Fitters reach the cables in a robot's turning forearm through a window in each side of the tube, and this cover closes one of them. Measured from the window's centre, the opening is round-ended, 150 mm along the tube and 76 across. A flat machined seat of 204 by 121 mm, also round-ended, surrounds it, with four M6 threads 42 mm either way along and 48 mm either way across. There is no pressure, only wood dust and the push of a hand. With two on each robot, 800 are needed a year.

Nothing here needs more than a flat lid. I laser-cut it from 3 mm S235, which needs no stiffening over a 76 mm opening, then tumble it to take off the edges that a fitter's hand meets, and powder-coat it.

The lid is 116 mm wide and about 196 long, so it stays on the seat. It overlaps the window by 20 mm along both sides and at the blunt end, whose corners have 50 mm radii. The other end comes to a rounded point, and along its slanting edges the overlap is still over 11 mm. Four 6.6 mm holes match the threads and leave nearly 7 mm of metal between hole and window, enough to keep dust out at the screws.

The model, in OpenSCAD:

```openscad
// Tube hatch.

$fn = 192;

CLEAR = 6.6;  // M6
SHEET = 3;
HATCH = [190, 116];
HATCH_SCREWS = [for (u = [-42, 42], v = [-48, 48]) [u, v]];
eps = 0.1;

nose = HATCH[0] / 2;
half = HATCH[1] / 2;

function spot(c) = [c[0], c[1]];
function unit(v) = v / norm(v);

// Centre of the arc of radius r that rounds the corner at here.
function arc_centre(before, here, after, r) =
    let (back = unit(before - here), on = unit(after - here))
    here + unit(back + on) * r / sin(acos(back * on) / 2);

// A convex face through corners [u, v, radius].
module outline(corners) {
    n = len(corners);
    hull()
        for (k = [0 : n - 1])
            translate(arc_centre(spot(corners[(k + n - 1) % n]),
                                 spot(corners[k]),
                                 spot(corners[(k + 1) % n]),
                                 corners[k][2]))
                circle(r = corners[k][2]);
}

// Round holes through the sheet.
module pierce(points, d) {
    for (at = points)
        translate([at[0], at[1], -eps])
            cylinder(d = d, h = SHEET + 2 * eps);
}

difference() {
    linear_extrude(height = SHEET)
        outline([
            [-nose - 12, 0, 14],
            [half - nose - 12, -half, 20],
            [nose, -half, 50],
            [nose, half, 50],
            [half - nose - 12, half, 20]
        ]);
    pierce(HATCH_SCREWS, CLEAR);
}
```
